A control cabinet needs its roof. The shell below is 2 mm sheet, 880 mm wide and 330 mm deep outside. At the front its sides turn in by 35 mm and leave an 810 mm opening. The roof must close the top, complete the frame round the door opening and carry a 12 mm wide gasket along its front edge. It is welded to the shell and powder coated with it.

A signal tower with a 50 mm foot, 353 mm tall, stands on it with its centre 30 mm from one side and 57 mm from the back. It needs a standard 22.3 mm hole and room for a nut 27 mm across flats. The site is indoors and dusty, and hands will touch the edges. One per cabinet, 60 a year.

A flat lid would leave nothing for the gasket to stick to at the top of the door. I fold the front edge down by 35 mm, the same as the shell's side returns, so the frame round the opening is even. The lip takes the 12 mm gasket and stiffens the long free edge.

The lip is 809 mm long and fits between the returns with 0.5 mm at each end. Small reliefs at the fold's ends let the sheet bend cleanly, and they are welded up afterwards to keep dust out.

The sheet is 2 mm DC01, laser cut and folded once, to match the shell for welding. The tower's hole lies near a corner, where two walls hold the sheet steady, and the nut still clears the side wall by about 12 mm. The outer edges are broken by 0.3 mm before coating. So is the inner edge along the bottom of the lip, over its whole 809 mm: a hand that reaches up to the tower's nut meets it, and breaking the outer edges alone would leave it sharp.

The part in build123d (millimetres):

```python
"""Cabinet roof."""

from build123d import *

DOWN = (0, 0, -1)
EDGE_BREAK = 0.3  # ground on the cut edges that a hand meets, on pieces too large to tumble
CABINET = (330, 880, 900)
CABINET_X = 35
SHEET = 2
RETURN, RELIEF = 35, 3  # the lip round the door opening
TOWER_AT = (308, 410)
OPERATOR_HOLE = 22.3  # IEC 60947-5-1


def outline(corners):
    """A polygon; a corner with a third number is rounded to that radius."""
    with BuildSketch() as shape:
        with BuildLine():
            Polyline(*[c[:2] for c in corners], close=True)
        make_face()
        for corner in corners:
            if len(corner) == 3:
                fillet(shape.vertices().sort_by_distance((*corner[:2], 0))[0], corner[2])
    return shape.sketch


def strip(path, thickness, radius):
    """The section of a folded sheet: one face follows the path, and the metal lies to its left."""
    points = [Vector(p) for p in path]
    ways = [(b - a).normalized() for a, b in zip(points, points[1:])]
    face, back = [], []
    for point, before, after in zip(points, ways[:1] + ways, ways + ways[-1:]):
        across = (before + after).rotate(Axis.Z, 90) * (thickness / (1 + before.dot(after)))
        turn = before.cross(after).Z
        radii = [(), ()] if abs(turn) < 1e-6 else [(radius + thickness,), (radius,)][:: 1 if turn > 0 else -1]
        face.append((point.X, point.Y, *radii[0]))
        back.append((point.X + across.X, point.Y + across.Y, *radii[1]))
    return outline(face + back[::-1])


def cut_edges(panel, *ways):
    """The outline and the windows of a panel, on each side of its sheet whose largest flat looks one of these ways."""
    faces = panel.faces().sort_by(SortBy.AREA, reverse=True)
    side = [next(f for f in faces if f.normal_at() == Vector(way)) for way in ways]
    for face in side:  # a side runs on round the bends
        for edge in face.outer_wire().edges():
            side += [f for f in faces if f not in side and edge in f.edges() and f.normal_at(edge @ 0.5) == face.normal_at(edge @ 0.5)]
    edges = [edge for face in side for edge in face.edges()]
    return [edge for edge in edges if edges.count(edge) == 1 and not edge.is_closed]


def cabinet_end():
    """The folded sheet, drawn upside down: the lip points up, z = 0 is the roof's outer face, and x runs from the front edge to the back."""
    depth, half, lip = CABINET[0], CABINET[1] / 2, CABINET[1] / 2 - RETURN - 0.5
    with BuildPart() as end:
        with BuildSketch():
            RectangleRounded(depth, 2 * half, 2 * SHEET, align=(Align.MIN, Align.CENTER))
            Rectangle(2 * (2 * SHEET + RELIEF), 2 * (lip + RELIEF), mode=Mode.SUBTRACT)
        extrude(amount=SHEET)
        extrude(Plane.XZ * strip([(0, RETURN), (0, 0), (RETURN, 0)], SHEET, SHEET), lip, both=True)
    return end.part


as_cut = False

with BuildPart() as roof:
    add(cabinet_end())
    with Locations((TOWER_AT[0] - CABINET_X, -TOWER_AT[1], SHEET)):
        Hole(OPERATOR_HOLE / 2, SHEET)
    if not as_cut:
        lip_inside = roof.edges().filter_by(Axis.Y).group_by(Axis.Z)[-1].group_by(Axis.X)[-1]  # met by a hand that reaches up to the tower's nut
        chamfer([e for e in cut_edges(roof.part, DOWN) if abs(abs(e.center().Y) + RETURN - CABINET[1] / 2) > RELIEF] + lip_inside, EDGE_BREAK)  # all but the reliefs at the lip's ends, which are welded up

result = roof.part
```
